The piston of an electric cylinder runs in this part, which also joins the bearing plate behind to the cap in front, both 68 mm square. From the rear face, the end stop takes 21 mm, ball nut flange and piston 32 mm, the stroke 200 mm and the front stop 15 mm. The piston's guide strips are Ø53.9. Its two keys, 8 mm wide, stand out to 30.5 mm from the axis and hold 3.8 N·m. On a 49.5 mm square, four M5 tie rods enter 15 mm from behind and four M6 screws hold the cap. Thrust is 4 kN either way; a run into the front stop, 23 J in 6 mm of squeeze, pulls on cap and tie rods with about 7.7 kN. Two T-slot sensors drop in on the leg's outer side, which is the left on half the legs. Grease for piston and nut must get in at 131 mm, from below. Indoor use, 600 a year.

Keyways, screw holes and sensor slots all run the full length, so one profile gives them all. 600 pieces use 161 m of 6063 a year. Each is sawn to 268 mm, the sum of stops, piston and stroke, and faced.

The bore is honed to 54 mm and hard anodised for the guide strips. The keyways are 8.4 mm wide and reach 31 mm from the axis. At 60° and 240° they run clear of the screw holes and sensor slots and leave 5 mm of wall outside.

Four Ø4.2 ports are tapped M5 behind and drilled out for M6 in front, 19 mm deep, for 1 kN each from the thrust and 1.9 kN at the front stop. Over the tie rods' 15 mm, an M5 thread has about 120 mm² of aluminium in shear, so that 1.9 kN gives 16 MPa, which 6063 bears easily. Both side faces have two sensor slots, so one barrel fits left and right legs. About 3 mm of wall remain behind the slots.

The grease port is an M6 thread on a Ø14 spot face, which gives its plug a flat seat. Shallow flutes run along every face. The outside is painted.

The part in CadQuery (millimetres):

```python
"""Barrel."""

import math
import cadquery as cq

LEAD_IN = 0.5
PITCH = {3: 0.5, 4: 0.7, 5: 0.8, 6: 1.0, 8: 1.25, 10: 1.5}
TAP_DRILL = {3: 2.5, 4: 3.3, 5: 4.2, 6: 5.0, 8: 6.8, 10: 8.5}
DRILL_POINT = 0.3  # in diameters
SECTION, SECTION_CHAMFER, BARREL_BLEND = 68, 4, 3
TIE_ROD = 5
TIE_PITCH = 49.5
BARREL_L = 268
BARREL_BORE = 54
PORT_TAP_DEPTH = 19
KEYWAY_W, KEYWAY_TO, KEY_TURNS = 8.4, 31, (60, 240)
SLOT_AT = 10
SLOT_MOUTH = 4.5
SLOT_LIP = 1.4
SLOT_W = 6.5
SLOT_DEPTH = 4.8
FLUTE_AT, FLUTE_W, FLUTE_DEPTH = 20, 2.5, 1
GREASE_AT, GREASE_SEAT_D, GREASE_SEAT_H, GREASE_THREAD = 131, 14, 0.3, 6  # under this port stands the piston's grease groove at 90 of stroke, and the nut's nipple at 105; its plug ends 0.7 short of the bore
CAP_SCREW = 6
TIE_HOLES = [(x * TIE_PITCH / 2, y * TIE_PITCH / 2) for x, y in ((1, 1), (-1, 1), (-1, -1), (1, -1))]


def turn(x, y, angle):
    """The point (x, y) turned about the origin."""
    a = math.radians(angle)
    return x * math.cos(a) - y * math.sin(a), x * math.sin(a) + y * math.cos(a)


def drill_depth(size, depth):
    return depth + 3 * PITCH[size]


def tapped_hole(size, depth):
    """The tool for a tapped hole down from the origin, with the drill's point."""
    drill, drilled = TAP_DRILL[size], drill_depth(size, depth)
    return (
        cq.Workplane("XZ")
        .polyline([
            (0, 0),
            (size / 2, 0),
            (size / 2, -depth),
            (drill / 2, -depth),
            (drill / 2, -drilled),
            (0, -drilled - DRILL_POINT * drill),
        ])
        .close()
        .revolve(360, (0, 0, 0), (0, 1, 0))
        .val()
    )


SQUARE = [turn(SECTION / 2, s * (SECTION / 2 - SECTION_CHAMFER), a) for a in range(0, 360, 90) for s in (-1, 1)]


def barrel_extrusion(bore=BARREL_BORE):
    """The extrusion: two keyways in the bore, four screw ports, two switch slots in each side and two flutes in every face."""
    body = cq.Workplane("XY").polyline(SQUARE).close().extrude(BARREL_L).edges("|Z").fillet(BARREL_BLEND)
    body = body.cut(cq.Workplane("XY").circle(bore / 2).extrude(BARREL_L))
    keyways = cq.Workplane("XY").rect(2 * KEYWAY_TO, KEYWAY_W).extrude(BARREL_L)
    body = body.cut(keyways.rotate((0, 0, 0), (0, 0, 1), KEY_TURNS[0]))
    body = body.cut(cq.Workplane("XY").pushPoints(TIE_HOLES).circle(TAP_DRILL[TIE_ROD] / 2).extrude(BARREL_L))

    flutes = (
        cq.Workplane("XY")
        .pushPoints([(SECTION / 2, -FLUTE_AT), (SECTION / 2, FLUTE_AT)])
        .rect(2 * FLUTE_DEPTH, FLUTE_W)
        .extrude(BARREL_L)
        .edges("|Z")
        .fillet(0.5)
    )
    for angle in (0, 90, 180, 270):
        body = body.cut(flutes.rotate((0, 0, 0), (0, 0, 1), angle))

    mouths = (
        cq.Workplane("XY")
        .pushPoints([(SECTION / 2, -SLOT_AT), (SECTION / 2, SLOT_AT)])
        .rect(2 * SLOT_DEPTH, SLOT_MOUTH)
        .extrude(BARREL_L)
    )
    slot_x = SECTION / 2 - (SLOT_LIP + SLOT_DEPTH) / 2
    slots = (
        cq.Workplane("XY")
        .pushPoints([(slot_x, -SLOT_AT), (slot_x, SLOT_AT)])
        .rect(SLOT_DEPTH - SLOT_LIP, SLOT_W)
        .extrude(BARREL_L)
        .edges("|Z")
        .fillet(0.5)
        .union(mouths)
    )
    for angle in (0, 180):
        body = body.cut(slots.rotate((0, 0, 0), (0, 0, 1), angle))
    return body


barrel = barrel_extrusion()

# lead-ins of the bore
for z, direction in ((0, 1), (BARREL_L, -1)):
    barrel = barrel.cut(
        cq.Workplane(
            obj=cq.Solid.makeCone(
                BARREL_BORE / 2 + LEAD_IN,
                BARREL_BORE / 2 - LEAD_IN,
                2 * LEAD_IN,
                cq.Vector(0, 0, z),
                cq.Vector(0, 0, direction),
            )
        )
    )

# threads for the tie rods below, and for the cap screws above
barrel = barrel.cut(cq.Workplane("XY").pushPoints(TIE_HOLES).circle(TIE_ROD / 2).extrude(PORT_TAP_DEPTH))
cap_hole = tapped_hole(CAP_SCREW, PORT_TAP_DEPTH)
for x, y in TIE_HOLES:
    barrel = barrel.cut(cq.Workplane(obj=cap_hole.translate(cq.Vector(x, y, BARREL_L))))

# grease port
barrel = (
    barrel.copyWorkplane(cq.Workplane("XZ", origin=(0, -SECTION / 2, 0)))
    .pushPoints([(0, GREASE_AT)])
    .cboreHole(GREASE_THREAD, GREASE_SEAT_D, GREASE_SEAT_H, SECTION / 4)
)

result = barrel
```
